- Bottom plate of a hand-worked badge press. It carries two columns, and a table that turns on its top face.
- Datum: the table's pivot, with x along the press. Columns stand at x = 0 and x = 120; their 13.95 mm necks sit 4 mm below the top face and have M8 threads up the axis.
- A bought spring plunger, body 8 mm across and 9 long, acts upwards at x = 90. The table must slide over its body.
- Load: 2.3 kN down at x = 60, with the columns pulling up.
- In the closing stroke the hand pushes down and outwards at about x = -125.
- Four bought rubber feet, 16 mm across and 3 high. For long runs, four 6 mm countersunk screws into a bench, reached with the table turned across (75 mm wide).
- Room: 300 x 100 mm. The whole press may weigh 10 kg.
- Indoors; 1,500 a year.

The plate has to resist bending between the columns and keep the press from tipping, within the mass allowed. A mild steel flat, 267 x 75 x 12 mm, weighs about 1.9 kg. Its bending stress is 2,300 × 120 / 4 / 1,800 = 38 MPa.

It is sawn from bright bar, so the wide faces need no milling, then drilled, reamed, blackened and oiled.

The feet sit near the ends, at x = ±123, almost under the hand in the closing stroke. Their seats are 2 mm deep, which leaves 1 mm of rubber proud.

Two 14 mm sockets, 4 mm deep, locate the columns. M8 screws come up from below, with heads sunk 0.25 mm under flush. About 3.3 mm of steel remains between each countersink and its socket.

The plunger hole is 9.4 mm deep, so its body lies 0.4 mm below the sliding table. The bench holes, at x = ±108, are clear of the table once it stands across.

CAD program (FreeCAD, mm):

```python
"""Base."""

import math

import FreeCAD as App
import Part
from FreeCAD import Vector

SINK = 0.25  # countersunk heads lie under flush
CLEAR = {5: 5.5, 6: 6.6, 8: 9}
DIE_X = 60  # table pivot to die centre, and ram to each column
BASE_L, WIDTH, BASE_T, BASE_R = 267, 75, 12, 4
BENCH_M, BENCH_X, BENCH_Y = 6, 108, 25  # holes for screws into a bench, open when the table stands across
FOOT_SEAT_D = 16.5
FOOT_SEAT_H = 2
FOOT_X = 123
FOOT_Y = 27
COLUMN_M = 8
NECK_D = 14
SOCKET_H = 4
SLEEVE_D = 8
SLEEVE_L = 9
SLEEVE_SUNK = 0.4
DETENT_X = 90

UP = Vector(0, 0, 1)
DOWN = Vector(0, 0, -1)


def pair(x, centre=0):
    return [(centre - x, 0), (centre + x, 0)]


def corners(x, y):
    return [(-x, -y), (x, -y), (x, y), (-x, y)]


def countersunk(m):
    """Hole diameter, countersink diameter and angle."""
    return CLEAR[m], 2 * (1.12 * m + SINK), 90


def screw_hole(m, point, direction):
    """Cutters for a countersunk through hole, from the head's face inwards."""
    hole_d, sink_d, angle = countersunk(m)
    sink_h = sink_d / 2 / math.tan(math.radians(angle / 2))
    return [
        Part.makeCylinder(hole_d / 2, BASE_T, point, direction),
        Part.makeCone(sink_d / 2, 0, sink_h, point, direction),
    ]


base = Part.makeBox(BASE_L, WIDTH, BASE_T, Vector(-BASE_L / 2, -WIDTH / 2, 0))
upright = [e for e in base.Edges if abs(e.Vertexes[0].Z - e.Vertexes[1].Z) > BASE_T / 2]
base = base.makeFillet(BASE_R, upright)

# From below
cutters = []
for x, y in pair(DIE_X, DIE_X):
    cutters += screw_hole(COLUMN_M, Vector(x, y, 0), UP)
for x, y in corners(FOOT_X, FOOT_Y):
    cutters.append(Part.makeCylinder(FOOT_SEAT_D / 2, FOOT_SEAT_H, Vector(x, y, 0), UP))

# From above
for x, y in pair(DIE_X, DIE_X):
    cutters.append(Part.makeCylinder(NECK_D / 2, SOCKET_H, Vector(x, y, BASE_T), DOWN))
for x, y in corners(BENCH_X, BENCH_Y):
    cutters += screw_hole(BENCH_M, Vector(x, y, BASE_T), DOWN)
cutters.append(
    Part.makeCylinder(SLEEVE_D / 2, SLEEVE_L + SLEEVE_SUNK, Vector(DETENT_X, 0, BASE_T), DOWN)
)

for cutter in cutters:
    base = base.cut(cutter)

result = base
Part.show(result)
```
